- Underside of the left half of a tailplane, ahead of its elevator.
- Datum: x outboard from the tailplane's middle, y aft of its leading edge, in mm.
- Half-span 680. At x 0 it meets the right-hand skin on a 6 wide rib they share.
- Section: symmetric, chord 318, about 41 thick inside. An upper skin meets it at the leading edge.
- Elevator hinge at y 230. The elevator's nose is round, 11.8 radius, and swings 25° each way.
- A servo sits in a rib whose outboard face is at x 323. It is 77 long in y with its middle at y 126, and 57 in x with its arm. To be changed, it slides outboard out of the rib, then comes down through this skin. In use its arm, at x 340 and y 142, reaches down through the skin and swings 25° each way; cloth tape, slit for the arm, closes the opening.
- Air pressure about 1 kPa. Outdoors.
- 30 a year.

The skin is a shallow trough, 21 mm deep inside and 680 mm long, so I vacuum-form it from 1 mm polycarbonate and rout the edges. For routing it lies on its front and rear edges, tilted so that both touch the table.

The rear edge ends at y 223, 7 mm ahead of the hinge. The elevator's nose reaches 11.8 mm forward, so the skin laps it by almost 5 mm and hides the gap. Because the nose is round about the hinge, it turns under that edge without touching.

The servo decides the one opening. It has to leave its rib sideways first, so the pocket lies outboard of the rib, from x 324 to 390, and is not centred under the servo. The servo's arm swings in it too. It is 66 × 84 mm. As it is cut with the skin tilted by 3°, it lands a little forward, and leaves 4.5 mm ahead of the servo's ears and 2.8 mm behind them. Its corners have a 6 mm radius, against cracks.

The model, in CadQuery:

```python
"""Port lower tailplane skin."""

import math
import cadquery as cq

BOND, SEAM = 0.1, 0.15  # epoxy line between bonded pieces, and between the two halves of a thin skin
SKIN = 1
FLAP_RADIUS, FLAP_CHORD, WEDGE = 10.5, 88, 112  # nose inside the skin; hinge to trailing edge; straight run of the fixed skin
SHROUD = 7
LINK = 88  # servo to hinge
POCKET = (66, 84)
POCKET_OFFSET = 17
ELEVATOR_LENGTH, ELEVATOR_HORN = 674, 337
SERVO_SHAFT = 16
TAILPLANE_CHORD = 318
TAILPLANE_HALF = 680

SLOPE = math.tan(math.asin(FLAP_RADIUS / FLAP_CHORD))
NOSE = TAILPLANE_CHORD - WEDGE


def foil_points(out=0):
    """The curved part from the nose to the wedge, so far outside the skin's inner face."""
    points = []
    for k in range(17):
        p = k / 16
        y = NOSE * p**2
        z = SLOPE * p * (WEDGE * (1.5 - p**2 / 2) + NOSE * (1 - p**2))
        dy = 2 * NOSE * p
        dz = SLOPE * (1.5 * WEDGE + NOSE - 3 * p**2 * (WEDGE / 2 + NOSE))
        length = math.hypot(dy, dz)
        points.append((y - out * dz / length, z + out * dy / length))
    return points


ELEVATOR = (TAILPLANE_HALF - ELEVATOR_LENGTH - 3, TAILPLANE_CHORD - FLAP_CHORD)  # inboard end of the hinge line
SERVO_MIDDLE = -LINK - SERVO_SHAFT
TAILPLANE_EDGE = ELEVATOR[1] - SHROUD
TAILPLANE_LYING = -math.degrees(
    math.atan((SLOPE * (TAILPLANE_CHORD - TAILPLANE_EDGE) + 0.2) / TAILPLANE_EDGE)
)  # on both edges, to be routed


def tailplane_blank():
    inner, outer = foil_points(), foil_points(SKIN)
    parameters = list(range(len(inner)))
    lift = SKIN / math.hypot(SLOPE, 1)
    return (
        cq.Workplane("YZ", origin=(BOND - TAILPLANE_HALF, 0, 0))
        .spline(inner, parameters=parameters)
        .lineTo(TAILPLANE_CHORD, 0)
        .lineTo(TAILPLANE_CHORD + SLOPE * lift, lift)
        .lineTo(*outer[-1])
        .spline(outer[::-1], parameters=parameters)
        .close()
        .extrude(TAILPLANE_HALF - 2 * BOND)
        .rotate((0, 0, 0), (1, 0, 0), TAILPLANE_LYING)
    )


def servo_pocket():
    x = ELEVATOR[0] + ELEVATOR_HORN + POCKET_OFFSET
    return (
        cq.Workplane("XY")
        .box(*POCKET, 100)
        .edges("|Z")
        .fillet(6)
        .translate((-x, ELEVATOR[1] + SERVO_MIDDLE, 0))
    )


def make_lower_tailplane_skin():
    """Drawn with its outside up, tilted 3° to lie on its edges; the port skin runs outboard toward -x."""
    keep = (
        cq.Workplane("XY")
        .box(TAILPLANE_HALF, TAILPLANE_EDGE + 10, 50, centered=False)
        .translate((-TAILPLANE_HALF, -10, SEAM - 0.02))
    )
    return tailplane_blank().intersect(keep).cut(servo_pocket())


result = make_lower_tailplane_skin()
```
